Output shaft and last wheel of a mini servo, 10,000 a year. Datum: case seam on the shaft's axis, z up, mm.

- Bearings: 3×6×2 from -5 to -3; 5×8×2 from 6.3 to 8.3, fitted over the top end, inner ring 5.9 outside.
- Driving pinion: 10 teeth, module 0.3, shifted +0.5, 6.3 away, from 1.7 to 4.55; ratio 32:10. Above it, on its axis, a 9.0 wheel up to 5.85. Below, an 8.4 wheel from -2.8 to -2.
- Deck at 1.5, with an arc slot 1.5 wide at radius 3.55, floor 0.1, end centres at ±97.6°. It must stop the shaft at ±90°.
- Potentiometer: slit D shaft, 1.5, flat 0.55 from centre and facing +X (0°) at mid-travel, from below to -3.3. No backlash.
- Arm: 25-tooth hobby spline with a tooth at 26° at mid-travel, 4.9 outside, hub from 10.5 to 12.8; M2.5 screw reaching 3.8 into the shaft.

Stall: 0.65 N·m, with 70 N sideways at 13.7.

Wheel, shaft, spline and stop are one piece, so no joint carries the 0.65 N·m. It is metal-injection-moulded 16MnCr5, then turned, hardened, nickel plated and ground on the journals last, since plating would spoil their fits.

The wheel has 32 teeth, 2.6 mm wide, and takes 650 / 4.8 = 135 N. Above it the shaft necks to 3.2 mm, which leaves 0.2 mm to the neighbouring 9.0 mm wheel. Torsion there is 101 MPa. The 70 N at the arm and the 144 N between the teeth can add up to 596 N·mm of bending at the neck's lower end, which is 185 MPa. Together that makes √(185² + 3 × 101²) = 255 MPa, under half of the 600 MPa or so at which hardened 16MnCr5 yields. Below, the stem can be 3.6 mm. A 5.6 mm collar carries the upper bearing's inner ring without touching the outer one.

The stop lug hangs 1.35 mm below the wheel, 1.2 mm wide, its end centres at ±10°. With the slot's ends that gives 90° each way.

The D socket's flat lies 0.51 mm from the centre, 0.04 mm less than the potentiometer's, so the slit shaft springs and has no backlash. A funnel leads it in.

The M2.5 thread is 4.6 mm deep and leaves 0.94 mm under the spline's roots.

The model, in build123d:

```python
"""Output gear."""

import math
from build123d import *

LEAD_IN = 0.15
MESH_4 = (0.3, 10, 32, 0.5)                      # module, teeth of the driving pinion and of this wheel, the pinion's profile shift
BACKLASH = 0.015                                 # off each tooth
JOURNAL_FIT = 0.004                              # over size in the upper bearing (k5), under size in the lower (g5)
ROOT_CLEARANCE = 0.25                            # in modules; the root is rounded within it


def wheel_of(mesh):
    return dict(module=mesh[0], teeth=mesh[2], shift=-mesh[3])


def tip_d(module, teeth, shift, trim=0):
    return module * (teeth + 2 + 2 * shift - 2 * trim)


def root_d(module, teeth, shift):
    return module * (teeth - 2 - 2 * ROOT_CLEARANCE + 2 * shift)


WELL_FLOOR = -3
SPLINE = dict(module=0.2, teeth=25, shift=-0.3, pressure_angle=30)   # hobby servo spline, 25 teeth, 5 mm
SPLINE_D, SPLINE_FROM, SHAFT_TOP, SPLINE_CHAMFER = 4.9, 8.4, 12.8, 0.3
UPPER_BEARING, UPPER_BEARING_Z = (5, 8, 2), 6.3  # MR85: bore, outside, width
LOWER_BEARING = (3, 6, 2)                        # MR63
LOWER_BEARING_Z = WELL_FLOOR - LOWER_BEARING[2]
LOWER_JOURNAL_D, UPPER_JOURNAL_D = LOWER_BEARING[0] - JOURNAL_FIT, UPPER_BEARING[0] + JOURNAL_FIT
OUTPUT_WHEEL_Z, OUTPUT_FACE = 1.75, 2.6
STEM_D, NECK_D = 3.6, 3.2
COLLAR_D, COLLAR_T = 5.6, 0.25
KEY_D, KEY_FLAT, KEY_DEPTH = 1.5, 0.55, 2        # the potentiometer's D shaft, and the depth of its socket
KEY_GRIP, KEY_FUNNEL = 0.04, 0.45                # the slit shaft springs this far: it has no backlash, and slides along the socket
SOCKET_D, SOCKET_FLAT = KEY_D + 0.01, KEY_FLAT - KEY_GRIP
STOP_R, LUG_W, LUG_H, LUG_ANGLE = 3.55, 1.2, 1.35, 10       # stop lug under the wheel, its angle each way
HORN_ANGLE = 26
HORN_SCREW_D = 2.5
HORN_SCREW_PITCH = 0.45
SHAFT_TAP_DEPTH, SHAFT_DRILL_DEPTH = 4.6, 5.4
UP = (Align.CENTER, Align.CENTER, Align.MIN)
DOWN = (Align.CENTER, Align.CENTER, Align.MAX)


def level(z):
    return Plane.XY.offset(z)


def polar(radius, angle):
    return radius * math.cos(angle), radius * math.sin(angle)


def toothed(module, teeth, shift, trim=0, pressure_angle=20, outside=None, backlash=BACKLASH, phase=0):
    """Outline of an involute gear with a tooth on +X; outside: a blank smaller than the full tips."""
    pressure = math.radians(pressure_angle)
    base = module * teeth / 2 * math.cos(pressure)
    root, tip = root_d(module, teeth, shift) / 2, (outside or tip_d(module, teeth, shift, trim)) / 2
    thickness = module * (math.pi / 2 + 2 * shift * math.tan(pressure)) - backlash

    def half_tooth(radius):
        angle = math.acos(min(base / radius, 1))
        return thickness / (module * teeth) + math.tan(pressure) - pressure - math.tan(angle) + angle

    foot = root + ROOT_CLEARANCE * module
    flank = [foot + (tip - foot) * k / 4 for k in range(5)]
    with BuildSketch() as outline:
        with BuildLine():
            for tooth in range(teeth):
                at, pitch = 2 * math.pi * (tooth + phase) / teeth, 2 * math.pi / teeth
                rising = [polar(r, at - half_tooth(r)) for r in flank]
                falling = [polar(r, at + half_tooth(r)) for r in reversed(flank)]
                Spline(*rising)
                ThreePointArc(rising[-1], polar(tip, at), falling[0])
                Spline(*falling)
                ThreePointArc(falling[-1], polar(root, at + pitch / 2), polar(foot, at + pitch - half_tooth(foot)))
        make_face()
    return outline.sketch


def turned(points):
    """Half section through (radius, z) points, to be revolved about Z."""
    with BuildSketch(Plane.XZ) as section:
        with BuildLine():
            Polyline(*points, close=True)
        make_face()
    return section.sketch


def d_section(diameter, flat):
    with BuildSketch() as section:
        Circle(diameter / 2)
        with Locations((flat, 0)):
            Rectangle(diameter, diameter, align=(Align.MIN, Align.CENTER), mode=Mode.SUBTRACT)
    return section.sketch


lower, upper, c = LOWER_JOURNAL_D / 2, UPPER_JOURNAL_D / 2, LEAD_IN
spline = SPLINE_D / 2
with BuildPart() as part:
    revolve(turned([(0, LOWER_BEARING_Z), (lower - c, LOWER_BEARING_Z), (lower, LOWER_BEARING_Z + c), (lower, WELL_FLOOR),
                    (STEM_D / 2, WELL_FLOOR), (STEM_D / 2, OUTPUT_WHEEL_Z), (NECK_D / 2, OUTPUT_WHEEL_Z),
                    (NECK_D / 2, UPPER_BEARING_Z - COLLAR_T), (COLLAR_D / 2, UPPER_BEARING_Z - COLLAR_T), (COLLAR_D / 2, UPPER_BEARING_Z),
                    (upper, UPPER_BEARING_Z), (upper, SPLINE_FROM), (0, SPLINE_FROM)]), Axis.Z)
    with BuildSketch(level(OUTPUT_WHEEL_Z)):
        add(toothed(**wheel_of(MESH_4)))
    extrude(amount=OUTPUT_FACE)
    with BuildSketch(level(SPLINE_FROM)):
        add(toothed(**SPLINE, outside=SPLINE_D, phase=HORN_ANGLE * SPLINE["teeth"] / 360))
    extrude(amount=SHAFT_TOP - SPLINE_FROM)
    revolve(turned([(spline - SPLINE_CHAMFER, SHAFT_TOP), (spline + c, SHAFT_TOP - SPLINE_CHAMFER - c), (spline + c, SHAFT_TOP)]), Axis.Z, mode=Mode.SUBTRACT)
    with Locations((0, 0, SHAFT_TOP)):
        CounterSinkHole(HORN_SCREW_D / 2, HORN_SCREW_D / 2 + c, SHAFT_TAP_DEPTH, 90)
        Cylinder((HORN_SCREW_D - HORN_SCREW_PITCH) / 2, SHAFT_DRILL_DEPTH, align=DOWN, mode=Mode.SUBTRACT)
    with BuildSketch(level(LOWER_BEARING_Z)):
        add(d_section(SOCKET_D, SOCKET_FLAT))
    extrude(amount=KEY_DEPTH, mode=Mode.SUBTRACT)
    with Locations((0, 0, LOWER_BEARING_Z)):
        Cone(SOCKET_FLAT + KEY_FUNNEL, 0, SOCKET_FLAT + KEY_FUNNEL, align=UP, mode=Mode.SUBTRACT)
    with BuildSketch(level(OUTPUT_WHEEL_Z)):
        SlotArc(CenterArc((0, 0), STOP_R, -LUG_ANGLE, 2 * LUG_ANGLE, mode=Mode.PRIVATE), LUG_W)
    extrude(amount=LUG_H, dir=(0, 0, -1))

result = part.part
```
